- **Job:** joins the front of a walking robot's hip housing to the front bearing of the hip's roll axis. A drive behind turns the leg; this part only supports it.
- **Datum:** the housing's upright axis is x = 0, y points forward, z = 0 is the height of the roll axis.
- **Roll axis:** fore and aft at x = -114. A fixed journal 25 across runs from y = 72 to 79 and carries a 6805 bearing, 25 x 37 x 7. The shoulder behind it is 28 across; the pelvis plate's face is at y = 68.
- **Housing side:** flat face at y = 72, with M5 threads behind it on a circle of 78 at 45, 135, 225 and 315 degrees. Two 4 mm pins at z = 35 and -35 stand out 8 mm; the lower one is a diamond pin.
- **Motion:** 40 degrees inward, 50 outward.
- **Load:** 2.1 kN across the bearing, in either direction.
- **Use:** both legs, four a year, among soot and drips.

Both interfaces share the plane y = 72, so a flat plate does the job: 10 mm of 7075-T6, milled from two sides and anodised. It is symmetric above and below the roll axis, so one piece serves either leg.

The outline runs from a radius of 28 round the bearing to 52 round the screw circle. The bearing's outer ring is pressed into a seat 7 mm deep, against a 3 mm lip with a 33 mm hole. Four M5 heads sink flush into counterbores, with 5 mm left under each. The pin holes are reamed right through.

A 60 mm hole inside the screw circle and a 44 mm hole at x = -64 take out metal. Beside the latter, two strips about 17 x 10 mm remain, 61 mm apart. The load bends that section with 2.1 kN x 50 mm = 105 N m, which pulls and pushes the strips with 1.7 kN, or 10 MPa. Stiffness and the bearing seat set the thickness, not strength.

CAD program (OpenSCAD, mm):

```openscad
// Hip front link.

$fn = 96;
eps = 0.01;

TIGHT = 0.015;  // interference of a bearing's seats, m5 and N7; shoulders locate the rings
LEAD = 0.5;  // lead-in chamfer
CLEAR = 5.5;  // M5, ISO 273 medium
HEAD = 8.5;  // M5, ISO 4762

YAW_X = 114;
YAW_R = 28;
ROLL_BEARING = [25, 37, 7];
SADDLE_Y = 72;
LINK_T = 10;
BOSS_R = 52;
SCREW_CIRCLE = 78;
SCREW_GRIP = 5;
DOWEL_D = 4;  // from the hip housing's tube, through the 10 mm saddle that gives it its flat face, into this link
DOWEL_SPOTS = [-35, 35];

// The outline that runs round the yaw end and the boss.
module belt() {
    hull() {
        translate([-YAW_X, 0]) circle(YAW_R, $fn = 192);
        circle(BOSS_R, $fn = 192);
    }
}

// A bore right through the link.
module bore(d) {
    translate([0, 0, -eps]) cylinder(d = d, h = LINK_T + 2 * eps);
}

// A bore with a lead-in, sunk into the face at z = 0.
module seat(d, depth) {
    rotate_extrude()
        polygon([
            [0, -eps],
            [d / 2 + LEAD + eps, -eps],
            [d / 2, LEAD],
            [d / 2, depth],
            [0, depth]
        ]);
}

// A clearance hole, counterbored for the head of a cap screw.
module screw_hole() {
    bore(CLEAR);
    translate([0, 0, SCREW_GRIP])
        cylinder(d = HEAD + 0.8, h = LINK_T - SCREW_GRIP + eps);
}

// The link lies on its saddle face, with its thickness along z.
module link() {
    difference() {
        linear_extrude(LINK_T) belt();

        translate([-YAW_X, 0, 0]) {
            seat(ROLL_BEARING[1] - TIGHT, ROLL_BEARING[2]);
            bore(ROLL_BEARING[1] - 4);
        }
        bore(60);
        translate([-64, 0, 0]) bore(44);

        for (angle = [45 : 90 : 315])
            rotate([0, 0, angle])
                translate([SCREW_CIRCLE / 2, 0, 0])
                    screw_hole();

        for (v = DOWEL_SPOTS)
            translate([0, v, 0])
                seat(DOWEL_D, LINK_T + eps);
    }
}

translate([0, SADDLE_Y, 0])
    rotate([-90, 0, 0])
        link();
```
